- Keeps drips and fingers out of the turning lift in the middle of a slide stainer. It turns with the lift. Heights are from the turntable's upper face.
- Top plate: radius 68, upper face at 165 mm, M6 thread in the centre, 5 mm pin 28 mm to the side of the arm's line. A post with a 68 mm flange is clamped on above the cover.
- Inside: turntable of radius 78.5 up to height 0; carriage of radius 69 up to 159 mm.
- The arm, 8 mm wide, sticks out on one side and sweeps heights 3 to 159 mm. It is fitted from outside after the cover.
- Below: a fixed ring with its top at -8 mm and a 160 mm opening to be shielded. Screw heads stand on it from radius 87.
- Xylene, alcohol and dye splashes, 10 to 40 °C.
- 150 a year, with little money for tools.

At 150 a year a tall shell like this does not earn an injection mould. I vacuum-form it from ABS over a plug, rout the slot and drill the top. ABS does not stand xylene, so it is painted after cutting, edges too, with two-part polyurethane; common one-part paint softens in xylene as well. Splashes must still be wiped off soon.

- **Shape:** a round tub with a 3 mm wall, 174.5 mm high. It tapers from radius 82 just above the foot to 74.5 at the top, about 2.6° of draft, so that it leaves the plug. The raised carriage still has over 2 mm.
- **Foot:** flares to radius 84 and ends 1.5 mm above the ring. It overhangs the opening by 4 mm, so drips land on the ring, and it clears the screw heads by nearly 3 mm.
- **Slot:** 10 x 163 mm with round ends, which leaves 1 mm on either side of the arm.
- **Top:** flat, and clamped between plate and post, so the skin is squeezed and not bent. A 5.1 mm hole on the pin keeps the slot roughly in line with the arm. The 6.6 mm centre hole has 0.3 mm of play round the M6 screw, and with the pin's 0.05 mm that grows to about 1 mm at the slot, the whole gap. So centre the slot on the arm before the screw is tightened.

The model, in CadQuery:

```python
"""Turret cover. z counts from the bench: the turntable's upper face, the brief's zero, is at LIFT_Z = 160. The arm points along x."""

import cadquery as cq

CLEAR = {2.5: 2.7, 3: 3.4, 4: 4.5, 5: 5.5, 6: 6.6}  # clearance holes
PLATE6 = 6
STOP_D = 5
TABLE_Z = 154
LIFT_Z = TABLE_Z + PLATE6
ROD_L = 159
COVER_WALL, COVER_Z, COVER_R, COVER_TOP_R, COVER_SLOT, COVER_SLOT_Z = 3, 153.5, 82, 74.5, (163, 10), 241.5
COVER_TOP = LIFT_Z + ROD_L + PLATE6 + COVER_WALL
COVER_PIN = (0, -28)  # keeps the cover's slot in line with the arm


def cover_body(inset):
    return (
        cq.Workplane("XZ")
        .polyline([
            (0, COVER_Z - 15),
            (COVER_R + 4 - inset, COVER_Z - 15),
            (COVER_R + 2 - inset, COVER_Z + 1),
            (COVER_R - inset, COVER_Z + 7),
            (COVER_TOP_R - inset, COVER_TOP - inset),
            (0, COVER_TOP - inset),
        ])
        .close()
        .revolve(360, (0, 0, 0), (0, 1, 0))
        .faces(">Z")
        .edges()
        .fillet(6 - inset)
    )


below = cq.Workplane("XY", origin=(0, 0, COVER_Z)).circle(COVER_R + 20).extrude(-20)
top = cq.Workplane("XY", origin=(0, 0, COVER_TOP))
centre_hole = top.circle(CLEAR[6] / 2).extrude(-2 * COVER_WALL)
pin_hole = (
    cq.Workplane("XY", origin=(*COVER_PIN, COVER_TOP))
    .circle(STOP_D / 2 + 0.05)
    .extrude(-2 * COVER_WALL)
)
slot = cq.Workplane("YZ", origin=(60, 0, COVER_SLOT_Z)).slot2D(*COVER_SLOT, angle=90).extrude(30)

result = (
    cover_body(0)
    .cut(cover_body(COVER_WALL))
    .cut(below)
    .cut(centre_hole)
    .cut(pin_hole)
    .cut(slot)
)
```
